A robot charges by backing onto a dock. Its two contact blocks need a mount that keeps them off the painted steel plate behind.
- Blocks: 40 × 23 mm, centred 32 mm to each side of the middle. Each has two M4 threads in its back, 13 mm to each side of its centre, and a lead terminal at its centre.
- Steel plate: a window 110 wide and 20 high, centred on the same middle; M4 nuts at ±65 mm on the centre line.
- 24 V and 20 A. Screws in the blocks are live and must stay at least 5 mm from the steel.
- The dock presses each block with 20 N.
- Wet cleaning nearby.
- 1,000 a year.

The mount has to insulate, stay flat and shrug off water. Acetal does all three and absorbs little moisture. But acetal burns readily (UL 94 HB), and a dirty or worn contact at 20 A can get hot while the robot charges with nobody by. So I use FR4 glass-epoxy, rated V-0, which also insulates, stays flat and stands water.

The shape is a plain plate, so I have it routed from 5 mm sheet and buy no mould.

It measures 146 × 34 mm, enough to cover the window and reach the nuts at ±65. The blocks' screws come through from behind, with their 7.6 mm heads inside the window. The outermost sits at 45 mm, so its head ends at 48.8 and leaves 6.2 mm to the window's end. Above and below it is 10 − 3.8 = 6.2 mm as well.

A 10 mm hole behind each block lets the lead reach its terminal. With 40 N at mid-span between the outer screws, the moment is 40 × 130/4 = 1,300 N mm. Even across a section with a 10 mm hole that gives 13 MPa, which FR4 carries easily.

The model, in build123d:

```python
"""Contact carrier. Insulates the charging contacts; their screws' heads stand 6 mm clear in the rear plate's window.

Drawn where it sits in the robot, whose front is -y: the window's middle is at x = 0, z = 150, the steel lies against the face at y = 245, and the blocks against the face at y = 250.
"""

import math
from build123d import *

X, Y, Z = Vector(1, 0, 0), Vector(0, 1, 0), Vector(0, 0, 1)
SIDES = (-1, 1)
CUT = Mode.SUBTRACT
SHEET = 2
REAR_Y = 243


def frontal(y):
    """Sketch plane in x and z that looks to the front."""
    return Plane.XZ.offset(-y)


def outline(corners, inset=0):
    """Sketch of a polygon of (u, v) or (u, v, corner radius); inset moves all edges inward, or each by its own amount."""
    spots, n = [Vector(c[0], c[1]) for c in corners], len(corners)
    hand = math.copysign(1, sum(spots[k - 1].cross(spots[k]).Z for k in range(n)))
    insets = inset if isinstance(inset, list) else [inset] * n
    ways = [(spots[(k + 1) % n] - spots[k]).normalized() for k in range(n)]
    turns = []
    for k, corner in enumerate(corners):
        a, b, da, db = ways[k - 1], ways[k], insets[k - 1] * hand, insets[k] * hand
        sine = a.cross(b).Z
        tip = spots[k] + ((b * da - a * db) / sine if abs(sine) > 1e-9 else Z.cross(a) * da)
        if len(corner) < 3 or not corner[2]:
            turns.append([tip])
            continue
        radius, half = max(corner[2] - math.copysign(1, sine) * (da + db) / 2, 0.5), math.atan2(abs(sine), a.dot(b)) / 2
        run = radius * math.tan(half)
        turns.append([tip - a * run, tip + (b - a).normalized() * radius * (1 / math.cos(half) - 1), tip + b * run])
    edges = []
    for before, turn in zip(turns[-1:] + turns, turns):
        if (turn[0] - before[-1]).length > 1e-6:
            edges.append(Edge.make_line(before[-1], turn[0]))
        if len(turn) == 3:
            edges.append(Edge.make_three_point_arc(*turn))
    face = Face(Wire(edges))
    return face if face.normal_at().Z > 0 else -face


def panel(u0, u1, v0, v1, r=0, inset=0):
    """Sketch of a rectangle with round corners."""
    return outline([(u0, v0, r), (u1, v0, r), (u1, v1, r), (u0, v1, r)], inset)


def facing(spot, way):
    """The place at spot whose z points along way."""
    way = Vector(way).normalized()
    return Plane(spot, x_dir=Y if abs(way.X) > 0.99 else (X - way * way.X).normalized(), z_dir=way).location


def rod(spot, way, d, length, draft=0):
    """A round bar from spot along way, which widens by its draft."""
    plane = Plane(facing(spot, way))
    if not draft:
        return Solid.make_cylinder(d / 2, length, plane)
    ends = ((0, d / 2), (length, d / 2 + length * math.tan(math.radians(draft))))
    return Solid.make_loft([Wire([Edge.make_circle(r, plane.offset(z), start, start + 180) for start in (0, 180)]) for z, r in ends], ruled=True)


def pegs(spots, way, d, length, draft=0, mode=Mode.ADD):
    add([rod(spot, way, d, length, draft) for spot in spots], mode=mode)


def holes(spots, way, d, depth, draft=0):
    pegs(spots, way, d, depth, draft, CUT)


REAR_FACE = REAR_Y + SHEET
CONTACT_X, CONTACT_Z = 32, 150
CARRIER_HALF = 73
CARRIER_THICK = 5  # FR4 sheet, UL 94 V-0: a bad contact can get hot
CONTACT_BOLTS = [(s * CONTACT_X + t * 13, REAR_FACE, CONTACT_Z) for s in SIDES for t in SIDES]
CARRIER_BOLTS = [(s * (CARRIER_HALF - 8), REAR_FACE, CONTACT_Z) for s in SIDES]

with BuildPart() as part:
    extrude(frontal(REAR_FACE + CARRIER_THICK) * panel(-CARRIER_HALF, CARRIER_HALF, CONTACT_Z - 17, CONTACT_Z + 17, 4), CARRIER_THICK)
    holes(CONTACT_BOLTS + CARRIER_BOLTS, Y, 4.5, CARRIER_THICK)
    holes([(s * CONTACT_X, REAR_FACE, CONTACT_Z) for s in SIDES], Y, 10, CARRIER_THICK)

result = part.part
```
